Outboard of the drone's right rotor pod we need a stub wing tip that fairs the pod's blunt side and covers the end of the spar. Fifty a year.

All sizes are in mm from the craft's middle at floor level: x aft, y right, z up.

The pod is 35 thick, centred on z=380. Its straight outer side is bevelled, from full thickness at y=406 to an edge at y=417. The spar is a 16 mm aluminium tube along y at x=0, z=381. It leaves the pod and ends at y=465. The tip is bonded to both.

Loads are small: about 2 N of lift at 10 m/s, and knocks in handling. It gets rained on. The craft's locker allows nothing beyond y=700.

About 2 N of lift asks for very little structure, so the tip is a thin shell on the spar's last 48 mm. PA12 powder printing gives a closed aerofoil in one piece with no tooling, and the nylon stands knocks better than a brittle skin would.

The tip ends at y=623, 77 mm inside the limit. It tapers from a chord of 180 mm and 31 mm thick at the root to 126 and 27 at the end. The skin is 1 mm, and the end is closed against rain.

A sleeve with a 16.2 mm bore takes the spar and ends level with it. One rib stands at the sleeve's outer end and holds it to both skins; a second, at y=545, supports the outer half. Two 8 mm holes through each rib let the powder out toward the open root. The root is cut to the pod's bevel, so the adhesive gets an even gap.

The part in FreeCAD (millimetres):

```python
"""Right tip."""

import math

import FreeCAD as App
import Part
from FreeCAD import Vector

POD_X, POD_Y, POD_Z = 137, 286, 380  # pod rotors
WALL, PLAY = 1.2, 0.2  # sintered skins, and the gap between sintered pieces
TIP_FOIL = [(0, 0), (0.02, 0.42), (0.08, 0.8), (0.2, 1), (0.35, 0.92), (0.55, 0.66), (0.78, 0.35), (1, 0.05)]
TIP_ROOT, TIP_END = (400, -91, 184, 31), (623, -39, 126, 27)  # y, leading edge, chord, thickness
FOIL_WALL = 1
TUBE_D = 16
SPAR_END = 465
SPAR_Z = 381
POD_R = 132
POD_FLAT = 120
POD_H = 35


def rod(d, start, length):
    return Part.makeCylinder(d / 2, length, Vector(*start), Vector(0, 1, 0))


def foil(shape, y, front, chord, thickness, z, wall=0):
    """An upright aerofoil section; with a wall, the room inside it."""
    half, length = thickness / 2 - wall, chord - 11 * wall
    upper = [Vector(front + 2.5 * wall + length * u, y, z + half * v) for u, v in shape]
    lower = [Vector(p.x, y, 2 * z - p.z) for p in upper]
    steps = [0.0]
    points = upper[:0:-1] + lower
    for (a, b), (c, d) in zip(shape[:0:-1] + shape[:-1], shape[-2::-1] + shape[1:]):
        steps.append(steps[-1] + math.hypot(a - c, (b - d) / 10))
    curve = Part.BSplineCurve()
    curve.interpolate(Points=points, Parameters=steps)
    return Part.Wire([curve.toShape(), Part.LineSegment(lower[-1], upper[-1]).toShape()])


def tip_body(start, stop, wall=0):
    rows = [[a + (b - a) * (y - TIP_ROOT[0]) / (TIP_END[0] - TIP_ROOT[0]) for a, b in zip(TIP_ROOT, TIP_END)] for y in (start, stop)]
    return Part.makeLoft([foil(TIP_FOIL, *row, POD_Z, wall) for row in rows], True, True)


def pod_flank():
    """The straight outer side of the right pod."""
    top = POD_H / 2
    profile = [(0, -top), (POD_FLAT, -top), (POD_R, 0), (POD_FLAT, top), (0, top), (0, -top)]
    wire = Part.makePolygon([Vector(-POD_X, POD_Y + y, POD_Z + z) for y, z in profile])
    flank = Part.Face(wire).extrude(Vector(2 * POD_X, 0, 0))
    edges = [e for e in flank.Edges if e.BoundBox.XLength > POD_X and e.CenterOfMass.y > POD_Y + 1]
    return flank.makeFillet(5, edges)


ribs = [Part.makeBox(1400, WALL, 1400, Vector(-700, y, -700)) for y in (SPAR_END - 4, 545)]
ribs = ribs[0].fuse(ribs[1])
for x in (-25, 28):
    ribs = ribs.cut(rod(8, (x, 390, POD_Z), 200))
ribs = ribs.fuse(rod(TUBE_D + 2, (0, 390, SPAR_Z), SPAR_END - 390))

tip = tip_body(TIP_ROOT[0], TIP_END[0])
tip = tip.cut(tip_body(TIP_ROOT[0] - 2, TIP_END[0] - WALL, FOIL_WALL).cut(ribs))
tip = tip.cut(pod_flank())
tip = tip.cut(rod(TUBE_D + PLAY, (0, 390, SPAR_Z), SPAR_END - 389))

result = tip.removeSplitter()
Part.show(result)
```
